The rod links a gripper's piston to three levers. Heights count from its foot, with the piston at rest; the stroke is 10 mm upward.

- Piston: a spigot 16.98 mm wide and 10 mm high enters the foot, sealed by an O-ring 17 × 1.5; an M6 screw from below reaches 21.5 mm
- Body: a 24 H7 hole, through which the rod is fitted from below; O-ring 23.5 × 2 in a groove from 16.2 to 18.85 mm
- Lever tips: three, 7.9 mm round and 8 mm wide, at 24.5 mm; centres 9.5 to 10.5 mm off the axis, ends reaching in to 7.2 mm
- Cover: 46.5 mm up at rest, 36.5 mm when raised
- Jaws: three, moving out 1 mm for each 1 mm of lift; undersides 39.5 mm up at rest, 29.5 mm when raised; noses 3 mm off the axis at rest, 13 mm when raised, hollowed underneath at 45° to leave the head a radius of 12.3 mm at 32.9 mm and 11.2 mm at 34 mm
- Loads at 8 bar: 3,270 N down, 3,630 N up, at worst all on one lever
- 500 a year; greased, filtered air

Seal, guide and lever tips all rub on this part, so it is turned from 420 stainless, hardened through and ground.

- The shaft and head are both 23.96 mm. The rod can then pass up through its hole, and the head's band serves as a second guide.
- A neck 8 mm high and 13 mm thick takes the tips, with 0.7 mm left at their ends. The end of the screw's thread reaches into it, so pulling down puts 31 MPa there. One lever alone, at 10.5 mm off the axis, adds 167 MPa of bending. Root radii of 1.5 mm ease the corners.
- Ramps on the shaft's upper edge and the head's band spare the O-ring during fitting.
- The head ends at 34 mm, 2.5 mm below the cover when raised. On its way up it enters between the jaws' noses; the ramp and the 1.1 mm chamfer at its top keep it 0.8 mm off them, measured sideways.
- The foot's cup is 17 mm wide and 10.5 mm deep, so the rod seats on its rim and not on the spigot. Its thread gives the screw 11 mm of grip.

The part in FreeCAD (millimetres):

```python
"""Piston rod."""

import math

import FreeCAD as App
import Part
from FreeCAD import Vector

STROKE = 10
EDGE = 0.3
RAMP_W, RAMP_H = 0.5, 0.9  # the 30 degree lead-in on each edge that a seal passes
DRILL_POINT = 140
ROD_D = 24
RING_Z = 2
TIP_SEAT = 8
PIVOT_Z = 38.5
M6 = 6
M6_CORE = 5
RING_T = 2.5
CAP_Z = RING_Z + RING_T
CAP_T = 5.5
CAP_DISH_DEPTH = 6
PISTON_Z = CAP_Z + CAP_T - CAP_DISH_DEPTH
WEB_T = 5
RIM_TOP = 15
ROD_Z = PISTON_Z + WEB_T
ROD_FIT_D = ROD_D - 0.04
NECK_Z = PIVOT_Z - STROKE / 2 - ROD_Z
NECK_LOW, NECK_HIGH = NECK_Z - TIP_SEAT / 2, NECK_Z + TIP_SEAT / 2
NECK_D, NECK_ROOT_R = 13, 1.5
BAND_H, HEAD_CHAMFER = 3.5, 1.1  # the head's band is the rod's upper guide
ROD_TOP = NECK_HIGH + BAND_H + RAMP_H + HEAD_CHAMFER
CUP_D, CUP_DEPTH, CUP_MOUTH, CUP_ROOT_R = 17, RIM_TOP - WEB_T + 0.5, 0.9, 0.5  # fits the piston's spigot
CUP_GROOVE_D, CUP_GROOVE_W, CUP_GROOVE_Z = 19.4, 2, 5
ROD_THREAD_DEPTH, ROD_CORE_DEPTH = 12.5, 15.5  # from the cup's floor


def point_height(d):
    return d / 2 / math.tan(math.radians(DRILL_POINT / 2))


def turned(*outline):
    """A solid of revolution about Z from the (radius, z) points of its half section."""
    points = [Vector(x, 0, z) for x, z in outline]
    face = Part.Face(Part.makePolygon(points + points[:1]))
    return face.revolve(Vector(0, 0, 0), Vector(0, 0, 1), 360)


def circles(shape, radius, z):
    return [e for e in shape.Edges
            if isinstance(e.Curve, Part.Circle)
            and abs(e.Curve.Radius - radius) < 1e-4 and abs(e.Curve.Center.z - z) < 1e-4]


r, neck, band_top = ROD_FIT_D / 2, NECK_D / 2, NECK_HIGH + BAND_H

# Seal track, the neck that takes the levers' tips, and head
rod = turned(
    (0, 0), (r - EDGE, 0), (r, EDGE), (r, NECK_LOW - RAMP_H), (r - RAMP_W, NECK_LOW), (neck, NECK_LOW),
    (neck, NECK_HIGH), (r - EDGE, NECK_HIGH), (r, NECK_HIGH + EDGE), (r, band_top), (r - RAMP_W, band_top + RAMP_H),
    (r - RAMP_W - HEAD_CHAMFER, ROD_TOP), (0, ROD_TOP))
rod = rod.makeFillet(NECK_ROOT_R, circles(rod, neck, NECK_LOW) + circles(rod, neck, NECK_HIGH))

# Cup for the piston's spigot, with the screw's thread and the O-ring's groove
thread_end, core_end = CUP_DEPTH + ROD_THREAD_DEPTH, CUP_DEPTH + ROD_CORE_DEPTH
cup = turned(
    (0, 0), (CUP_D / 2 + CUP_MOUTH, 0), (CUP_D / 2, CUP_MOUTH), (CUP_D / 2, CUP_DEPTH),
    (M6 / 2, CUP_DEPTH), (M6 / 2, thread_end), (M6_CORE / 2, thread_end), (M6_CORE / 2, core_end),
    (0, core_end + point_height(M6_CORE)))
cup = cup.makeFillet(CUP_ROOT_R, circles(cup, CUP_D / 2, CUP_DEPTH))
groove = Part.makeCylinder(CUP_GROOVE_D / 2, CUP_GROOVE_W, Vector(0, 0, CUP_GROOVE_Z))
rod = rod.cut(cup).cut(groove)

result = rod
Part.show(result)
```
